- A soft, non-slip surface for the heel of a robot hand's palm, where a wrapped object is pressed home.
- Datum: x from the knuckles to the wrist, z from the little-finger side to the thumb side, y toward the back of the hand. Zero lies 1 mm from the little finger's base pivot toward the wrist, level with that pivot, and 11 mm outside the finger's middle.
- Base: a curved, rigid plastic palm cover into which a shallow recess can be sunk. Room runs up to x = 77 mm, and from the little-finger edge to a separate thumb band at z = 36 mm or more. Another pad's edge bounds it toward the fingers: x = 39 mm at the little-finger edge, 29 mm from z = 28 mm on.
- Two screws that hold the palm cover come up through this area. Their heads sit on plastic collars: a 3.8 mm head, 1.2 mm high, on a 4.0 mm collar at x = 39.5, z = 30.2, y = -11 mm; and a 4.7 mm head, 1.4 mm high, on a 4.9 mm collar at x = 67.4, z = 12.9, y = -14.2 mm. Both must stay reachable with the part in place.
- Load: up to 48 N from four fingers, through objects that may be oily.
- 50 a year; simple tooling.

The pad is pressed from NBR, which stands the oily film, in a simple mould. It is glued into the palm cover's recess.

It is 1 mm thick and follows the palm's curve, wrapping toward the little-finger edge. It stands 0.4 mm proud, so objects touch rubber before plastic, while the recess's edge holds the pad against sideways drag. The outline has rounded corners that are less likely to lift.

The two screws must clamp plastic, not rubber, or the joint would slacken as the rubber creeps. So the pad has a clear hole round each collar, 4.2 and 5.1 mm across, which leaves 0.1 mm all round. A shallow dish opens from each hole, so a key reaches the head. Under each dish the rubber bulges inward to keep its thickness; otherwise the dish would cut through the 1 mm skin.

On collars at the brief's height, both screw heads would stand out of the rubber where the palm slopes away: the smaller by about 0.8 mm on its finger side, the larger by about 0.6 mm toward the little-finger edge. An object would meet steel there, so the palm cover's designer is asked to set both collars 1.2 mm deeper, at y = -9.8 and -13 mm. The recess's hollows for the bulges must go down with them, and the mould is made only once this is agreed. The pad's holes and dishes are drawn for that height, at which the heads lie about 0.4 and 0.6 mm below the rubber's surface on those sides.

The model, in FreeCAD:

```python
"""Heel pad."""

import math

import FreeCAD as App
import Part
from FreeCAD import Vector

HEAD_D = 3.8
PAD_T = 1
PAD_PROUD = 0.4
RIM_Y = 5
PALM_ROWS = [(-2, 1.5, 77.5, -4.6, 19, (3, 8), RIM_Y), (3, 1, 78.5, -5, 23, (3, 9), RIM_Y), (12, 0.8, 79.3, -5, 26.4, (3, 9), RIM_Y), (23, 0.8, 79.5, -5.3, 28, (3, 9), RIM_Y),
             (32, 1, 79.5, -7.8, 28.2, (3, 8), RIM_Y), (40, 1.4, 78.5, -12, 27.9, (3, 6), RIM_Y), (48, 2, 76, -15.2, 27.4, (3, 5), RIM_Y), (58, 3.4, 72, -16.4, 26.6, (3, 5), RIM_Y),
             (68, 6.6, 67, -16.4, 25.8, (3.2, 5), RIM_Y), (77, 11.2, 62, -15.6, 25, (3.6, 6), RIM_Y)]
PAD_TILT = 25
HEEL_PAD = [(30.5, 39, 3), (34, 27, 20), (46.5, 6, 7), (62, 8.7, 30), (73, 13.3, 5), (73.6, 31.8, 5), (52, 35.7, 40)]
HEEL_SCREWS = [(39.5, 30.2, -9.8), (67.4, 12.9, -13)]  # x, z and the y of the seat, so deep that the heads lie below the rubber all round


def section(x, y0, y1, z0, z1, n_top, n_bottom, mid):
    """A closed outline across X at x. n: 2 is an ellipse, 3 full, 8 nearly square."""
    y, edges = (y0 + y1) / 2, []
    for side, high, n, back in ((y1, z1, n_top, 0), (y0, z1, n_top, 1), (y0, z0, n_bottom, 0), (y1, z0, n_bottom, 1)):
        full = 2 ** (-1 / n)
        k, more = min((full - 0.5) / 0.375, 1), max(full - 0.875, 0) / 0.078
        half = [(1, 0), (1, 0.6 * k + 0.3 * more), (0.7 + 0.3 * k, 0.3 + 0.6 * k + 0.1 * more)]
        # rows stand high along +Y
        points = [Vector(x, mid + (high - mid) * v, -(y + (side - y) * u)) for u, v in half + [p[::-1] for p in half[::-1]]]
        curve = Part.BezierCurve()
        curve.setPoles(points[::-1] if back else points)
        edges.append(curve.toShape())
    return Part.Wire(edges)


def rounded(row, depth):
    """Rows that close the start over depth: flat, with an edge of that radius."""
    x, y0, y1, z0, z1, *rest = row
    out = []
    for f in (0.1, 0.2, 0.3, 0.4, 0.5, 0.6, 0.7, 0.8, 0.87, 0.93, 0.97, 0.99, 0.998, 1):
        edge = depth * (1 - f)
        out.append((x + depth * (1 - math.sqrt(1 - f * f)), y0 + edge, y1 - edge, z0 + edge, z1 - edge, *rest))
    return out


def even(rows, count):
    """Rows at even steps, on curves that pass through the given ones without overshooting."""
    steps = [math.hypot(b[0] - a[0], max(abs(v - u) for u, v in zip(a[1:5], b[1:5]))) for a, b in zip(rows, rows[1:])]
    rates = [[(v - u) / h for u, v in zip(a, b)] for a, b, h in zip(rows, rows[1:], steps)]
    slopes = [rates[0], *([2 * p * q / (p + q) if p * q > 0 else 0 for p, q in zip(a, b)] for a, b in zip(rates, rates[1:])), rates[-1]]
    starts, out = [sum(steps[:k]) for k in range(len(steps))], []
    for i in range(count):
        s = i * sum(steps) / (count - 1)
        k = max(j for j, start in enumerate(starts) if start <= s)
        t, h = (s - starts[k]) / steps[k], steps[k]
        out.append([(1 + 2 * t) * (1 - t) ** 2 * a + t * (1 - t) ** 2 * h * p + t * t * (3 - 2 * t) * b + t * t * (t - 1) * h * q
                    for a, b, p, q in zip(rows[k], rows[k + 1], slopes[k], slopes[k + 1])])
    return out


def body(rows, wall, depth, count):
    """A smooth solid along X through rows, drawn in by wall. Its start is closed over depth; the open end of a room runs past the body's."""
    near = [(rows[max(k - 1, 0)], rows[min(k + 1, len(rows) - 1)]) for k in range(len(rows))]
    rows = [(r[0], *(r[i] + wall * math.hypot(1, (b[i] - a[i]) / (b[0] - a[0])) * (1 if i % 2 else -1) for i in range(1, 5)), *r[5:]) for r, (a, b) in zip(rows, near)]
    first = (rows[0][0] + wall, *rows[0][1:])
    last = (rows[-1][0] + (0.2 if wall > 0 else 0), *rows[-1][1:])
    rows = rounded(first, max(depth - wall, 1)) + rows[1:-1] + [last]
    return Part.makeLoft([section(*r) for r in even(rows, count)], True, False, False, 8)


def outline(*corners):
    """A face from corners (x, y, radius)."""
    points = [Vector(x, y, 0) for x, y, _ in corners]
    arcs = []
    for k, (_, _, radius) in enumerate(corners):
        corner = points[k]
        a = (points[k - 1] - corner).normalize()
        b = (points[(k + 1) % len(points)] - corner).normalize()
        half = a.getAngle(b) / 2
        reach = radius / math.tan(half)
        middle = corner + (a + b).normalize() * (radius / math.sin(half) - radius)
        arcs.append(Part.Arc(corner + a * reach, middle, corner + b * reach))
    edges = []
    for arc, following in zip(arcs, arcs[1:] + arcs[:1]):
        edges += [arc.toShape(), Part.LineSegment(arc.EndPoint, following.StartPoint).toShape()]
    return Part.Face(Part.Wire(edges))


def turned(*profile):
    """A solid of revolution about Z through points (diameter, z)."""
    points = [Vector(0, -d / 2, z) for d, z in profile]
    face = Part.Face(Part.makePolygon(points + points[:1]))
    return face.revolve(Vector(0, 0, 0), Vector(0, 0, 1), 360)


def dimple(head):
    """A pad's shallow dish about Z, open for the collar on which the screw's head lies."""
    return turned((0, -9), (head + 0.4, -9), (head + 0.4, 0), (head + 4.6, 2.2), (head + 4.6, 5), (0, 5))


def dimple_boss(head):
    """What the pad has under that dish."""
    return turned((0, -PAD_T), (head + 1.6, -PAD_T), (head + 6.4, 1.4), (head + 6.4, 5), (0, 5))


PAD_PLANE = App.Placement(Vector(0, 0, 0), App.Rotation(Vector(1, 0, 0), 90 + PAD_TILT))


def palm_body(wall=0.0):
    return body([(x, -z1, -z0, y0, y1, *n, mid) for x, z0, z1, y0, y1, n, mid in PALM_ROWS], wall, depth=2, count=30)


def heel_zone(grow=0):
    face = outline(*HEEL_PAD)
    if grow:
        face = face.makeOffset2D(grow)
    zone = face.translated(Vector(0, 0, -45)).extrude(Vector(0, 0, 70))
    return zone.transformed(PAD_PLANE.toMatrix()).common(Part.makeBox(90, 26.2 + grow, 90, Vector(-5, -25, -5)))


HEEL_SEATS = [(App.Placement(Vector(x, y, z), App.Rotation(Vector(1, 0, 0), 90)), head) for (x, z, y), head in zip(HEEL_SCREWS, (HEAD_D, 4.7))]


def make_heel_pad():
    part = palm_body(-PAD_PROUD).common(heel_zone())
    part = part.cut(palm_body(PAD_T - PAD_PROUD))
    room = palm_body(PAD_T / 4).common(heel_zone(-0.2))
    for place, head in HEEL_SEATS:
        boss = dimple_boss(head).transformed(place.toMatrix()).common(room)
        part = part.fuse(boss).removeSplitter()
        part = part.cut(dimple(head).transformed(place.toMatrix()))
    return part


result = make_heel_pad()
Part.show(result)
```
